Please design the member that joins the first two cross beams of an underwater vehicle's aluminium deck frame, on the centreline. The beams' facing sides are 1,165 mm apart and their tops are level. Measure aft from the front beam's rear face and down from the beam tops.

A recovery line pulls forward on the front beam, 26 mm down. In a 24 kN snatch, about 12 kN must pass to the second beam. A cover strip is screwed on top with M6 on the centreline at 35, 305, 575, 845 and 1,115 mm. It has a 10 mm vent at 1,130 mm, 24 mm to starboard. A tray with 40 kg of sensors hangs below on M6, 22 mm each side, at 385 and 915 mm. It lies flat against the member from 165 to 1,115 mm.

An actuator 34 mm across runs aft from the front beam, centred 65 mm to starboard and 26 mm down. Near the centreline, bolt access holes in that beam start 56 mm down; keep them open. It works in sea water to 3,000 m. Four a year.

The line pulls 26 mm below the beam tops, so I centre the member at 25 mm, where it takes the pull almost straight. An 80 × 50 mm box with 6 mm walls does this. Its side stands 8 mm clear of the actuator, and its bottom ends 6 mm above the access holes.

The section is 1,416 mm², so 12 kN gives only 8.5 MPa. The walls are set by the threads: 6 mm takes M6 for the cover strip above and the tray below. It is sawn from 6061-T6 box section and welded between the beams. The holes are drilled after welding, so distortion doesn't move them.

A closed box would be crushed at 3,000 m, so it floods. A 16 mm hole in the floor near each end lets water in. The front one is 60 mm from its beam. As far from the second beam, the aft one would lie wholly under the tray, which covers the floor to 1,115 mm. So it is at 1,140 mm, where it clears the tray by 17 mm, and the box fills and drains at both ends. Air leaves through 10 mm holes high in the port side and one in the top near the aft end.

The model, in CadQuery:

```python
"""Forward spine. x points to port, y aft and z up. The front beam's rear face is at y = 1045, and the beam tops are at z = 75."""

import cadquery as cq

PORT, STARBOARD = SIDES = (1, -1)
SKIN = 5
NOSE_SEAM = 970
TAIL_SEAM = 3780
VENT_D = 10
DECK_TOP = 80
STRIP_END = 2190
STRIP_VENT = (-24, 2175)  # it lets the air out of the forward spine
FRAME_T = 20
SADDLE_PITCH = 690
SADDLE_Y = [1505 + k * SADDLE_PITCH for k in range(4)]
FRAME_Y = [NOSE_SEAM + FRAME_T / 2, *SADDLE_Y, TAIL_SEAM - FRAME_T / 2]
EARED_Y = FRAME_Y[0:5:2]
BEAM_W = 50
BEAM_WALL = 6
BEAM_TOP = DECK_TOP - SKIN
BEAM_PAD_T = 5
EAR_Y = [y + FRAME_T / 2 for y in EARED_Y]
BEAM_Y = [y + BEAM_PAD_T for y in EAR_Y]
SPINE_W = 80
SPINE_H = 50
SPINE_BOTTOM = BEAM_TOP - SPINE_H

SPINE_Y = [(a + BEAM_W, b) for a, b in zip(BEAM_Y, BEAM_Y[1:])]
STRIP_SCREW_Y = range(1080, STRIP_END, 270)
TRAY_BOLTS = [[(s * 22, y) for y in ys for s in SIDES] for ys in ((1430, 1960), (3040, 3340))]
FLOOD_INSETS = (60, 25)  # of the floor's holes from the spine's ends; the tray ends 50 ahead of the second beam, and the aft hole clears it by 17

ends = SPINE_Y[0]

# At each end of a spine, water goes in below and the air leaves high in the side.
flood_floor = [(0, y + s * inset) for s, y, inset in zip(SIDES, ends, FLOOD_INSETS)]
flood_side = [(y + s * 60, BEAM_TOP - BEAM_WALL - 5.5) for s, y in zip(SIDES, ends)]

top = cq.Workplane("XY", origin=(0, 0, BEAM_TOP))
bottom = cq.Workplane("XY", origin=(0, 0, SPINE_BOTTOM))
port_side = cq.Workplane("YZ", origin=(SPINE_W / 2, 0, 0))

box = (
    cq.Workplane("XZ", origin=(0, ends[0], BEAM_TOP - SPINE_H / 2))
    .rect(SPINE_W, SPINE_H)
    .rect(SPINE_W - 2 * BEAM_WALL, SPINE_H - 2 * BEAM_WALL)
    .extrude(ends[0] - ends[1])
)

# M6 strip screws and the vent
box = box.copyWorkplane(top).pushPoints([(0, y) for y in STRIP_SCREW_Y]).circle(6 / 2).cutBlind(-BEAM_WALL)
box = box.copyWorkplane(top).pushPoints([STRIP_VENT]).circle(VENT_D / 2).cutBlind(-BEAM_WALL)

# M6 tray bolts and the flood holes
box = box.copyWorkplane(bottom).pushPoints(TRAY_BOLTS[0]).circle(6 / 2).cutBlind(BEAM_WALL)
box = box.copyWorkplane(bottom).pushPoints(flood_floor).circle(16 / 2).cutBlind(BEAM_WALL)
box = box.copyWorkplane(port_side).pushPoints(flood_side).circle(10 / 2).cutBlind(-BEAM_WALL)

result = box
```
